Two braces carry a winch's pull from the plate under it into the sloping bow of an aluminium boat-like tub. The winch pulls forward with 15 kN, shared equally, about 46 mm above the underside of a horizontal backing plate. That plate is 112 mm long fore and aft. Measured from the point where the underside's plane meets the bow plate's inner face, it starts 3 mm aft. The 5 mm bow plate runs down and aft from there at 20 degrees to the vertical, and bends toward the belly 236 mm below the underside. The space is a damp bilge, and 50 pieces are needed a year.

The pull is mostly a shear along the backing plate, so the simplest path is a flat web standing fore and aft, welded to both plates. I cut it by laser from 5 mm 5052 aluminium, as thick as the bow plate, so the welds heat both sides alike.

The top edge is 120 mm long and takes in the whole backing plate. Over the 112 mm that touch it, 7.5 kN gives 7,500/(112 × 5) = 13 MPa of shear. Its 46 mm lever adds 7,500 × 46/(5 × 112²/6) = 33 MPa of bending at the ends. Together that is at most √(33² + 3 × 13²) = 40 MPa, and 5052 softened by welding yields at about 65 MPa, so it holds. The front edge follows the bow plate's slope for about 224 mm and spreads the load down it. The web tapers to a 20 mm foot, since little load is left there, and stops 25 mm above the bow's bend so that the weld keeps off the radius.

The model, in FreeCAD:

```python
"""Winch brace. It takes the winch's pull from the backing plate into the bow.

y runs aft from the vehicle's middle, and z up from the ground; the backing plate's underside meets the bow plate's inner face at y = -1180.2, z = 839.
"""

from math import sqrt
import FreeCAD as App
import Part
from FreeCAD import Vector

PLATE = 5
NOSE = 1192
BELT = 854
BELLY_Z = 390
CHINE_Y, KNUCKLE = 921, (1100, 603)
RECESS_Y = 1060
BACKING_T = 10
KEEL_LINE = [(NOSE - 3.5, BELT - PLATE - 1.8), KNUCKLE, (CHINE_Y, BELLY_Z)]  # outside of the bottom, from one end down to the belly

(y0, z0), (y1, z1) = KEEL_LINE[:2]
lean = (y0 - y1) / (z0 - z1)
inside = lambda z: (-y1 - (z - z1) * lean + PLATE * sqrt(1 + lean**2), z)
top, low = BELT - PLATE - BACKING_T, z1 + 25
points = [inside(top), inside(low), (inside(low)[0] + 20, low), (-RECESS_Y, top)]
profile = Part.makePolygon([Vector(-PLATE / 2, y, z) for y, z in points + points[:1]])
brace = Part.Face(profile).extrude(Vector(PLATE, 0, 0))

result = brace
Part.show(result)
```
